- Function: a hard, stable seat in an aluminium housing, in which a motor's rear bearing can slide as the shaft grows.
- Datum: floor of the housing's pocket; distances run forward from it.
- Pocket: 58 mm (−0.019/0), 19 deep.
- On the floor lies a wave spring, 51 outside, 2.4 high as fitted.
- Bearing: 52 outside, 15 wide, from 2.4 to 17.4. It goes in from the front, already on the shaft.
- Load: 790 N radial from the bearing; the spring pushes it forward with 145 N.
- Up to 100 °C.
- 10,000 pieces a year.

The bearing's ring must slide, yet the seat must not loosen in the aluminium. C45 grows like the bearing, so the sliding fit stays nearly constant.

The outside is 58.09 (0/+0.019), which gives a shrink grip of 0.090 to 0.128. At 100 °C aluminium outgrows steel by 58 × 9.5 × 10⁻⁶ × 80 = 0.044 mm, so at least 0.046 remains.

The bore is 52.02 (−0.010/+0.009), a close sliding fit, and is finished after shrinking because the shrink closes it. The wall is 3 mm. At 19 mm the bush fills the pocket and covers spring and bearing with 1.6 mm to spare.

It is a plain ring, turned inside and outside in one chucking and parted off. Chamfers of 0.5 on all four edges lead it into the housing and the bearing into it, whichever end goes first.

The model, in FreeCAD:

```python
"""Bearing bush."""

import FreeCAD as App
import Part
from FreeCAD import Vector

LEAD_IN = 0.5
REAR_BEARING = (25, 52, 15, 33.6)  # 6205
BUSH_OD, BUSH_L, BUSH_GRIP, BUSH_PLAY = 58, 19, 0.09, 0.02  # the least grip; the G6 bore is sized last, after the bush is shrunk in

# Shrunk-in steel seat in which the rear bearing slides
part = Part.makeCylinder((BUSH_OD + BUSH_GRIP) / 2, BUSH_L)
part = part.cut(Part.makeCylinder((REAR_BEARING[1] + BUSH_PLAY) / 2, BUSH_L))
part = part.makeChamfer(LEAD_IN, [e for e in part.Edges if isinstance(e.Curve, Part.Circle)])

result = part
Part.show(result)
```
